Please design the body of a micro quadcopter; 50 a year, used indoors. Datum: craft centre, floor z = 0, nose +y.

- Motors: four 8.5 x 20 mm cans at (±42.5, ±42.5), bottoms at z = 6, shafts up. Two 0.7 mm leads leave each bottom and must reach the top face. Thrust 0.4 N each; cans run warm and must be replaceable.
- Top face: z = 18. Each motor's switch needs a 10 x 22 mm flat, centred 40.5 mm from the centre towards its motor.
- Controller deck: 3 mm spigots, 1 mm long, at (±13.5, ±17.5); M1.4 x 5 screws from below, 3 mm into the deck.
- Sensor: M3 x 5 screws at (-3.6, ±7.1), heads 2 mm above the top face; nuts 5.5 mm wide.
- Power board: 10 x 24 mm, centred at (-12.5, 1.5). Its 1.6 mm leads rise at (-15.9, 3) and (-15.9, 6).
- Cell: 25 x 40 x 9.5 mm, slid in from the tail under 3 mm foam squeezed to 2 mm, nose at y = 16.

One PETG print joins everything; PETG stands the motors' warmth better than PLA. It prints top down, so sleeves and bay walls grow from the plate and only the bay's floor needs supports.

The arms are 11 x 3 mm: 0.4 N at about 38 mm gives 0.9 MPa, or about 1.2 MPa at a deck screw hole. Each ends in an 11 mm sleeve that doubles as a leg. Its 8.3 mm bore grips the 8.5 mm can, and a 1.5 mm slit lets it spring open; a closed ring would stretch 2.4%, near yield. A 0.3 mm ledge sets the can's height, and a 2.6 mm channel takes the leads up.

The bay is 26 x 11.5 mm inside, which leaves 2 mm for the squeezed foam. Two stops, 12 mm apart, meet the cell's nose and leave room for a finger.

Nut pockets 1.8 mm deep leave 1.2 mm of plate to clamp. Holes of 7 mm in the bay's floor let the nuts in. The power leads press sideways into keyholes with 1.3 mm necks.

The model, in FreeCAD:

```python
"""Frame."""

import math
import FreeCAD as App
import Part
from FreeCAD import Vector

MOTOR_PITCH = 85
REACH = MOTOR_PITCH / math.sqrt(2)
MOTOR_D = 8.5
MOTOR_Z = 6
ARM_TOP, ARM_T, EDGE_BREAK = 18, 3, 0.3
ARM_UNDER = ARM_TOP - ARM_T
PLATE_W, PLATE_L = 31, 39
SLEEVE_D, SLIT_W = 11, 1.5
SLEEVE_BORE = MOTOR_D - 0.2  # reamed; the slit sleeve springs open on the can, at 6 MPa
SEAT_LEDGE = 0.3  # the motor stops on it
CHANNEL_AT, CHANNEL_D, CHANNEL_BORE = 4.9, 4.8, 2.6  # the motor's leads climb through its bore
BAY_L, BAY_W, BAY_H, BAY_WALL = 25, 26, 11.5, 1.4  # takes a 952540 pouch up to 25.5 x 10.3, with edges of R1.5 or more
BAY_FLOOR, BAY_CORNER, BAY_CHAMFER, BAY_LEAD_IN = 1.2, 1, 2.2, 0.5
BAY_BOTTOM = ARM_UNDER - BAY_H
STOP_X, STOP_W, STOP_H, STOP_ROOT, STOP_TIP = 8.5, 5, 7, 3, 1.6  # the cell's nose seats on two stops, with room for a finger between
SHELF_W, SHELF_L, LEAD_HOLE_D, LEAD_NECK = 2, 22, 1.8, 1.3  # a shelf under the power board, with a keyhole for each power lead
POST_X = 13.5
POST_Y = 17.5
POSTS = [(x * POST_X, y * POST_Y) for x in (-1, 1) for y in (-1, 1)]
POST_CLEARANCE_D = 1.6
SPIGOT_D, SPIGOT_L, SPIGOT_PLAY = 3, 1, 0.2  # each post stands in a socket of the plate
POWER_PAD_T = 1
IMU_HOLE_X, IMU_HOLE_Y, IMU_HOLE_D = -3.6, 7.1, 3.2
IMU_HOLES = [(IMU_HOLE_X, IMU_HOLE_Y), (IMU_HOLE_X, -IMU_HOLE_Y)]
NUT_W = 5.5
NUT_POCKET = 1.8
NUT_GRIP = 0.05
NUT_ACCESS_D = 7
POWER_PLACE = Vector(-12.5, 1.5, ARM_TOP + POWER_PAD_T)
POWER_INLET = {"plus": (-3.4, 4.5), "minus": (-3.4, 1.5)}
CELL_L = 40
CELL_TAIL_Y = -24

ORIGIN, UP = Vector(0, 0, 0), Vector(0, 0, 1)


def prism(points, direction):
    """Extrude the closed polygon through the points."""
    return Part.Face(Part.makePolygon(points + points[:1])).extrude(direction)


stop_y = CELL_TAIL_Y + CELL_L

# centre plate and arms
r = SLEEVE_D / 2
arm = Part.Face(Part.Wire([
    Part.LineSegment(Vector(-REACH, -r, ARM_UNDER), Vector(REACH, -r, ARM_UNDER)).toShape(),
    Part.Arc(Vector(REACH, -r, ARM_UNDER), Vector(REACH + r, 0, ARM_UNDER), Vector(REACH, r, ARM_UNDER)).toShape(),
    Part.LineSegment(Vector(REACH, r, ARM_UNDER), Vector(-REACH, r, ARM_UNDER)).toShape(),
    Part.Arc(Vector(-REACH, r, ARM_UNDER), Vector(-REACH - r, 0, ARM_UNDER), Vector(-REACH, -r, ARM_UNDER)).toShape(),
])).extrude(Vector(0, 0, ARM_T))
plate = Part.makeBox(PLATE_W, PLATE_L, ARM_T, Vector(-PLATE_W / 2, -PLATE_L / 2, ARM_UNDER))
shelf = Part.makeBox(2 * SHELF_W, SHELF_L, ARM_T, Vector(-PLATE_W / 2 - SHELF_W, -SHELF_L / 2, ARM_UNDER))
arms = [arm.rotated(ORIGIN, UP, bearing) for bearing in (45, 135)]
frame = plate.multiFuse(arms + [shelf]).removeSplitter()
frame = frame.makeChamfer(EDGE_BREAK, [e for e in frame.Edges if e.BoundBox.ZMin > ARM_TOP - 0.01])

# motor sleeves, which are the feet too, each with the channel for its leads
corner_x = -(CHANNEL_AT**2 + r**2 - (CHANNEL_D / 2) ** 2) / (2 * CHANNEL_AT)
corner_y = math.sqrt(r**2 - corner_x**2)
low, high = Vector(corner_x, -corner_y, 0), Vector(corner_x, corner_y, 0)
sleeve = Part.Face(Part.Wire([
    Part.Arc(low, Vector(r, 0, 0), high).toShape(),
    Part.Arc(high, Vector(-CHANNEL_AT - CHANNEL_D / 2, 0, 0), low).toShape(),
])).extrude(Vector(0, 0, ARM_UNDER))
sleeve = sleeve.makeChamfer(EDGE_BREAK, [e for e in sleeve.Edges if e.BoundBox.ZMax < 0.01])
sleeve.translate(Vector(REACH, 0, 0))

sink_h = EDGE_BREAK / math.tan(math.radians(30))
motor_cuts = [
    Part.makeCylinder(SLEEVE_BORE / 2 - SEAT_LEDGE, ARM_TOP, Vector(REACH, 0, 0)),
    Part.makeCylinder(SLEEVE_BORE / 2, ARM_TOP - MOTOR_Z, Vector(REACH, 0, MOTOR_Z)),
    Part.makeCone(SLEEVE_BORE / 2, SLEEVE_BORE / 2 + EDGE_BREAK, sink_h, Vector(REACH, 0, ARM_TOP - sink_h)),
    Part.makeCylinder(CHANNEL_BORE / 2, ARM_TOP, Vector(REACH - CHANNEL_AT, 0, 0)),
    Part.makeBox(SLEEVE_D / 2, SLIT_W, ARM_TOP, Vector(REACH + SLEEVE_D / 4, -SLIT_W / 2, 0)),
]
for bearing in (45, 135, 225, 315):
    frame = frame.fuse(sleeve.rotated(ORIGIN, UP, bearing))
    for tool in motor_cuts:
        frame = frame.cut(tool.rotated(ORIGIN, UP, bearing))

# battery bay: two walls and a floor that bridges them, open at the tail
tail_y = -BAY_L / 2
x, z = BAY_W / 2 + BAY_WALL, BAY_BOTTOM - BAY_FLOOR
bay = prism([
    Vector(-x, tail_y, ARM_UNDER),
    Vector(-x, tail_y, z + BAY_CHAMFER),
    Vector(-x + BAY_CHAMFER, tail_y, z),
    Vector(x - BAY_CHAMFER, tail_y, z),
    Vector(x, tail_y, z + BAY_CHAMFER),
    Vector(x, tail_y, ARM_UNDER),
], Vector(0, BAY_L, 0))
x = BAY_W / 2
room = prism([
    Vector(-x + BAY_CORNER, tail_y, ARM_UNDER),
    Vector(-x, tail_y, ARM_UNDER - BAY_CORNER),
    Vector(-x, tail_y, BAY_BOTTOM + BAY_CORNER),
    Vector(-x + BAY_CORNER, tail_y, BAY_BOTTOM),
    Vector(x - BAY_CORNER, tail_y, BAY_BOTTOM),
    Vector(x, tail_y, BAY_BOTTOM + BAY_CORNER),
    Vector(x, tail_y, ARM_UNDER - BAY_CORNER),
    Vector(x - BAY_CORNER, tail_y, ARM_UNDER),
], Vector(0, BAY_L, 0))
bay = bay.cut(room)
mouth = [
    e for e in bay.Edges
    if abs(e.CenterOfMass.y - tail_y) < 0.01
    and abs(e.CenterOfMass.x) < BAY_W / 2 + 0.01
    and BAY_BOTTOM - 0.01 < e.CenterOfMass.z < ARM_UNDER - BAY_CORNER
]
frame = frame.fuse(bay.makeChamfer(BAY_LEAD_IN, mouth))
for side in (-1, 1):
    x = side * STOP_X - STOP_W / 2
    frame = frame.fuse(prism([
        Vector(x, stop_y, ARM_UNDER),
        Vector(x, stop_y, ARM_UNDER - STOP_H),
        Vector(x, stop_y + STOP_TIP, ARM_UNDER - STOP_H),
        Vector(x, stop_y + STOP_ROOT, ARM_UNDER),
    ], Vector(STOP_W, 0, 0)))

# sockets and screw holes for the holder, holes and nut pockets for the IMU, with a way to them through the bay's floor, keyholes for the power leads
for x, y in POSTS:
    frame = frame.cut(Part.makeCylinder(POST_CLEARANCE_D / 2, ARM_T, Vector(x, y, ARM_UNDER)))
    frame = frame.cut(Part.makeCylinder((SPIGOT_D + SPIGOT_PLAY) / 2, SPIGOT_L, Vector(x, y, ARM_TOP - SPIGOT_L)))
nut_r = (NUT_W - NUT_GRIP) / 2 / math.cos(math.radians(30))
for x, y in IMU_HOLES:
    frame = frame.cut(Part.makeCylinder(IMU_HOLE_D / 2, ARM_T, Vector(x, y, ARM_UNDER)))
    corners = [
        Vector(x + nut_r * math.cos(math.radians(a)), y + nut_r * math.sin(math.radians(a)), ARM_UNDER)
        for a in range(0, 360, 60)
    ]
    frame = frame.cut(prism(corners, Vector(0, 0, NUT_POCKET)))
    frame = frame.cut(Part.makeCylinder(NUT_ACCESS_D / 2, BAY_FLOOR, Vector(x, y, BAY_BOTTOM - BAY_FLOOR)))
for hole_x, hole_y in POWER_INLET.values():
    x, y = POWER_PLACE.x + hole_x, POWER_PLACE.y + hole_y
    lead_hole = Part.makeCylinder(LEAD_HOLE_D / 2, ARM_T, Vector(x, y, ARM_UNDER))
    # the cylinder's seam falls in the neck
    frame = frame.cut(lead_hole.rotated(Vector(x, y, 0), UP, 180))
    frame = frame.cut(Part.makeBox(SHELF_W, LEAD_NECK, ARM_T, Vector(x - SHELF_W, y - LEAD_NECK / 2, ARM_UNDER)))

result = frame
Part.show(result)
```
